The heated plate of a press is 800 x 600 mm and runs at up to 220 °C; this part keeps its heat from the sheet-metal cover. It lies on the plate's ribs, 10 mm below the cover. From the plate's centre (x across, y to the rear), 34.5 mm bosses rise through the space at (0, 0), (±142.5, ±52.5) and (±247.5, ±52.5), and 10 mm screw heads dip in at (±195, 0). Cover posts of 18 mm stand at (±384, ±284). Wiring needs open space above it across x = ±120 behind y = 215, and forward along the centre line to a sensor at (0, 120). Heater terminals at (±350, 270) must stay free. 1,000 a year.

The part must stand the heat and fill a fixed gap, and it carries no load. Glass-fibre needle felt rated for 550 °C does that. At 10 mm thick it is held between the ribs and the cover, so it needs no fastening.

Eleven 38 mm holes pass the bosses and the dipping screws, with nearly 2 mm of room round each boss. One size means one punch in the die. The front corners are notched 34 mm for the cover posts. The rear corners are cut back further, 69 x 49 mm, to free the heater terminals as well.

At the rear a notch 240 mm wide and 85 mm deep leaves most of the wiring open; only the two leads to the outer heater terminals pass beneath the felt, where the ribs are lower. A 38 mm slot runs on from it to 19 mm beyond the sensor. These openings lose some insulation, but a wire pressed under felt would run hotter.

A steel-rule die cuts it in one stroke. Corners are rounded to 5 mm so that the felt doesn't tear.

CAD program (CadQuery, mm):

```python
"""Insulation."""

import cadquery as cq

ARM_X = 195  # each linkage from the middle
WORK_W = 800
WORK_D = 600
MOUNT_BOSS = 34
HEATER_X = 150
HEATER_AT = 200
HEATER_END = 270
CUTOUT_X = 95
SENSOR_Y = 120
FELT_T, FELT_R, FELT_HOLE = 10, 5, MOUNT_BOSS + 4
COVER_SCREW_X, COVER_SCREW_Y = 384, 284
MOUNT_PITCH = 105
SIDES = (-1, 1)
LINKAGES = (-ARM_X, ARM_X)
MOUNT_BOLTS = [(x + i * MOUNT_PITCH / 2, j * MOUNT_PITCH / 2) for x in LINKAGES for i in SIDES for j in SIDES]
COVER_SCREWS = [(i * COVER_SCREW_X, j * COVER_SCREW_Y) for i in SIDES for j in SIDES]
FELT_HOLES = [(0, 0), *[(x, 0) for x in LINKAGES], *MOUNT_BOLTS]


def felt_blank():
    return (
        cq.Workplane("XY")
        .rect(WORK_W, WORK_D)
        .extrude(FELT_T)
        .pushPoints(COVER_SCREWS)
        .rect(36, 36)
        .cutBlind(FELT_T)
        .pushPoints([(0, WORK_D / 2)])
        .rect(2 * CUTOUT_X + 50, 170)  # open over the wiring
        .cutBlind(FELT_T)
        .pushPoints([(0, WORK_D / 2)])
        .rect(FELT_HOLE, WORK_D - 2 * SENSOR_Y + FELT_HOLE)
        .cutBlind(FELT_T)
        .pushPoints([(i * WORK_W / 2, WORK_D / 2) for i in SIDES])  # and over the outer heater terminals
        .rect(WORK_W - 2 * (HEATER_AT + HEATER_X) + FELT_HOLE, WORK_D - 2 * HEATER_END + FELT_HOLE)
        .cutBlind(FELT_T)
    )


result = (
    felt_blank()
    .edges("|Z")
    .fillet(FELT_R)
    .pushPoints(FELT_HOLES)
    .circle(FELT_HOLE / 2)
    .cutBlind(FELT_T)
)
```
